- This link carries the push of a hi-hat footboard to a crank. It hinges at both ends.
- Datum: the toe pin's axis. The crank stud's axis is parallel to it, 53 mm away.
- Both pins are 5 mm. Each runs in a polymer bush, 5 mm bore, 7 mm outside and 5 mm long, that presses into the link.
- Toe end: it sits in a 7 mm wide slot in the board's tongue. The slot's bottom is 11 mm behind the pin.
- Crank end: it has 6.4 mm between the stud's shoulder and a clip.
- Between the ends: a screw head, 14 mm across on a 16 mm washer, stands in the link's path on the end of the crank's axle. At full stroke the line between the link's pins passes 11.7 mm from the screw's axis.
- Load: 400 N along the link at each hard stroke. The crank swings about 71 degrees.
- It is seen and touched; sweat and dust.
- Yearly need: 400.

Two parallel bores at a true distance are what matters here, so both eyes are reamed in one set-up after milling from flat bar. The material is aluminium 6061-T6, anodised black with the bores masked to keep the press fit.

The link is 6 mm thick. That leaves 0.5 mm each side in the board's slot and 0.2 mm each side on the stud. Eyes of 13 mm leave 3 mm of metal round each 7 mm bore, and clear the slot's bottom by 4.5 mm.

Between them the shank is only 5 mm wide. So it clears the washer on the crank's axle by 1.2 mm at full stroke, where a shank as wide as the eyes would hit the screw head. With its edges rounded by 1.5 mm it keeps 28 mm², so 400 N gives 14 MPa. It meets the eyes in 6.5 mm radii, which avoid a sharp corner where the load enters and suit an ordinary cutter.

The model, in FreeCAD:

```python
"""Drive link."""

import math

import FreeCAD as App
import Part
from FreeCAD import Vector

DRIVE_L = 53
DRIVE_T = 6
DRIVE_EYE_D = 13
DRIVE_BUSH_D = 7
SHANK_W, SHANK_ROUND = 5, 1.5
NOSE_R = 6.5
length = DRIVE_L
thickness = DRIVE_T
eye_d = DRIVE_EYE_D
bush_d = DRIVE_BUSH_D
edge_round = SHANK_ROUND

# Tangent points of the nose arcs, measured from the eye centre
eye_r = eye_d / 2
shank_y = SHANK_W / 2
shank_x = math.sqrt((eye_r + NOSE_R) ** 2 - (shank_y + NOSE_R) ** 2)
eye_x = shank_x * eye_r / (eye_r + NOSE_R)
eye_y = (shank_y + NOSE_R) * eye_r / (eye_r + NOSE_R)

# Midpoints of the nose arcs
half_angle = math.atan2(shank_x, shank_y + NOSE_R) / 2
mid_x = shank_x - NOSE_R * math.sin(half_angle)
mid_y = shank_y + NOSE_R * (1 - math.cos(half_angle))


def point(y, z):
    return Vector(-thickness / 2, y, z)


outline = [
    Part.LineSegment(point(shank_x, shank_y), point(length - shank_x, shank_y)),
    Part.Arc(
        point(length - shank_x, shank_y),
        point(length - mid_x, mid_y),
        point(length - eye_x, eye_y),
    ),
    Part.Arc(
        point(length - eye_x, eye_y),
        point(length + eye_r, 0),
        point(length - eye_x, -eye_y),
    ),
    Part.Arc(
        point(length - eye_x, -eye_y),
        point(length - mid_x, -mid_y),
        point(length - shank_x, -shank_y),
    ),
    Part.LineSegment(point(length - shank_x, -shank_y), point(shank_x, -shank_y)),
    Part.Arc(point(shank_x, -shank_y), point(mid_x, -mid_y), point(eye_x, -eye_y)),
    Part.Arc(point(eye_x, -eye_y), point(-eye_r, 0), point(eye_x, eye_y)),
    Part.Arc(point(eye_x, eye_y), point(mid_x, mid_y), point(shank_x, shank_y)),
]
wire = Part.Wire([curve.toShape() for curve in outline])
body = Part.Face(wire).extrude(Vector(thickness, 0, 0))
rim_edges = [e for e in body.Edges if e.BoundBox.XLength < thickness / 2]
body = body.makeFillet(edge_round, rim_edges)

bushes = [
    Part.makeCylinder(
        bush_d / 2, 2 * thickness, Vector(-thickness, y, 0), Vector(1, 0, 0)
    )
    for y in (0, length)
]

result = body.cut(bushes)
Part.show(result)
```
